Four vertical guide rods, 16 mm h6, steer the lifting deck of a delivery robot. This part fixes one rod's top squarely to the underside of the deck's 12.7 mm aluminium frame, and takes a tilting moment of 46 N m when the load stands off centre. With the deck at its lowest there are 83 mm between the frame and the guide bush below, and 60 mm of diameter are free. The bush's four M4 screws lie on a 38 mm circle about the rod, at 45, 135, 225 and 315 degrees. Three of them, with 7 mm heads, go in from above after the frame is on, and all four are tightened from there. 240 a year.

The moment wants a long grip on the rod. With a hub 38 mm long, the pressure peaks at 6 × 46,000/(16 × 38²) = 12 MPa, which is low enough for aluminium and keeps the deck light. The bore is 15.96 mm, so the rod is pressed in and can't rock. The bore and the face that meets the frame are turned in one chucking, so the rod stands square to the frame.

The flange is 50 mm across and 9 mm thick. Four M5 threads on a 38 mm circle, at 0, 90, 180 and 270 degrees, pull it up against the frame. Between them four plain 7.5 mm holes stand over the bush's screws and let their 7 mm heads and a hex key through. They clear the 28 mm hub by about 1.2 mm. Both ends of the bore are broken 0.5 mm, which leads the rod in.

The part in OpenSCAD (millimetres):

```openscad
// Rod flange, drawn upside down: the face at z = 0 meets the frame's underside,
// and the hub points up. Pressed on the rod, it takes the deck's tilting moment:
// 46 N m press with 12 MPa in the hub, and the four screws keep it shut to 110 N m.

$fn = 96;
eps = 0.01;

ROD_D = 16;
BUSH_PCD = 38;
ROD_FLANGE_D = 50;
ROD_FLANGE_T = 9;
ROD_HUB_D = 28;
ROD_HUB_L = 38;
ROD_FIT = 0.04;
KEY_HOLE = 7.5;

module circle_of(pcd, count = 4, start = 45) {
    for (k = [0 : count - 1])
        rotate([0, 0, start + 360 * k / count])
            translate([pcd / 2, 0, 0])
                children();
}

module bore(d, z0, z1) {
    translate([0, 0, z0 - eps])
        cylinder(d = d, h = z1 - z0 + 2 * eps);
}

a = (ROD_D - ROD_FIT) / 2;
hub = ROD_HUB_D / 2;
r = ROD_FLANGE_D / 2;

difference() {
    // A half section of (radius, z) points, turned about z.
    rotate_extrude()
        polygon([
            [a, 0.5], [a + 0.5, 0], [r - 0.5, 0], [r, 0.5], [r, ROD_FLANGE_T], [hub, ROD_FLANGE_T],
            [hub, ROD_HUB_L - 0.5], [hub - 0.5, ROD_HUB_L], [a + 0.5, ROD_HUB_L], [a, ROD_HUB_L - 0.5]
        ]);
    circle_of(BUSH_PCD, start = 0) bore(5, 0, ROD_FLANGE_T);
    circle_of(BUSH_PCD) bore(KEY_HOLE, 0, ROD_FLANGE_T);  // the way for the guide bush's screws and their key
}
```
